Design the wide right-hand door of a handleless aquarium cabinet, 1,000 a year. It will be splashed, and it must look like gloss furniture, with a dark horizontal line at mid-height.

Datum: the lower outer corner of the cabinet's right side. The door may fill the space from there to 700 mm inward, where the next front begins, and 705 mm up, where the tank's base begins. The side is 22 mm thick and the door covers its front edge.

The concealed hinges have 35 mm cups, 13 mm deep, with two screws each, 48 mm apart and 6 mm behind the cup's centre. They give a lap of 15 mm plus the distance from cup to door edge, which may be 3 to 6 mm. The side has places for their plates at heights of 102.5, 182.5, 522.5 and 602.5 mm. A latch pushes on the door's back near its free top corner.

With 2 mm gaps all round, the door is 696 × 701 mm. It is moisture-resistant MDF, 18 mm thick, which leaves 5 mm behind the hinge cups. MDF has no grain to show through gloss lacquer.

The hinge edge lies 2 mm inside the side's outer face, so the door laps the side by 20 mm. The hinge gives 15, so the cups sit 5 mm from the edge, with their centres at 22.5 mm.

The door weighs about 6.6 kg. Its weight pulls the top outward with about 65 × 340 / 460 = 48 N, so I use two hinges at the top and one at the bottom.

A groove 4 mm wide and 6 mm deep makes the line. The edges round both faces have a 1.5 mm radius, so that the lacquer doesn't thin out there. The groove's two long edges, its edges where it runs out at both ends, and the four short edges at the door's corners have the same radius, because on sharp edges the lacquer would thin and could let splashes into the MDF. This widens the groove to 4 + 2 × 1.5 = 7 mm at the face; from 1.5 mm down it is 4 mm wide. The door is routed from both faces, the groove's ends are rounded by hand with abrasive, and the door is then primed and sprayed.

The model, in FreeCAD:

```python
"""Right door, seen from behind: the inner face is on z = 0, the hinge edge at -x and the top at +y.

The origin is the middle of that face, 350 mm inward from the brief's datum and 352.5 mm above it.
"""

import FreeCAD as App
import Part
from FreeCAD import Vector

LENGTH = 1600
CABINET_H = 775
BOARD = 18
SIDE_T = 22
PLINTH_Z, PLINTH_H = 10, 60
CENTRE_W, GAP, EASE = 200, 2, 1.5
LINE_W, LINE_DEPTH = 4, 6
BASE_Z = PLINTH_Z + PLINTH_H
SIDE_H = CABINET_H - BASE_Z
SIDE_X = LENGTH / 2 - SIDE_T
DOOR_X = LENGTH / 2 - GAP  # the hinge edge lies a gap inside the side's face
DOOR_W, DOOR_H = DOOR_X - CENTRE_W / 2 - GAP, SIDE_H - 2 * GAP
PILOT_D = 2.5
PILOT_DEPTH = 15
CUP_D, CUP_DEPTH, CUP_SCREWS, CUP_SCREW_BACK = 35, 13, 48, 6
HINGE_LAP = 15  # full-overlay hinge on a 0 plate: the door laps the side by this and the boring distance
HINGE_ZS = (-250, 170, 250)
CUP_EDGE = DOOR_X - SIDE_X - HINGE_LAP + CUP_D / 2
SIGNS = (-1, 1)


def make_front(width):
    return Part.makeBox(width, DOOR_H, BOARD, Vector(-width / 2, -DOOR_H / 2, -BOARD))


def is_inside_corner(edge):
    c = edge.CenterOfMass
    return abs(c.x) < 0.01 and abs(c.z - (LINE_DEPTH - BOARD)) < 0.01


up = 1

line = Part.makeBox(DOOR_W, LINE_W, LINE_DEPTH, Vector(-DOOR_W / 2, -LINE_W / 2, -BOARD))
cup_x = -DOOR_W / 2 + CUP_EDGE

door = make_front(DOOR_W).cut(line)
# every edge but the two inside corners along the groove's floor
door = door.makeFillet(EASE, [e for e in door.Edges if not is_inside_corner(e)])

down = Vector(0, 0, -1)
holes = [Part.makeCylinder(CUP_D / 2, CUP_DEPTH, Vector(cup_x, up * z, 0), down) for z in HINGE_ZS]
holes += [
    Part.makeCylinder(
        PILOT_D / 2, PILOT_DEPTH, Vector(cup_x + CUP_SCREW_BACK, up * z + s * CUP_SCREWS / 2, 0), down
    )
    for z in HINGE_ZS
    for s in SIGNS
]
door = door.cut(holes)

result = door
Part.show(result)
```
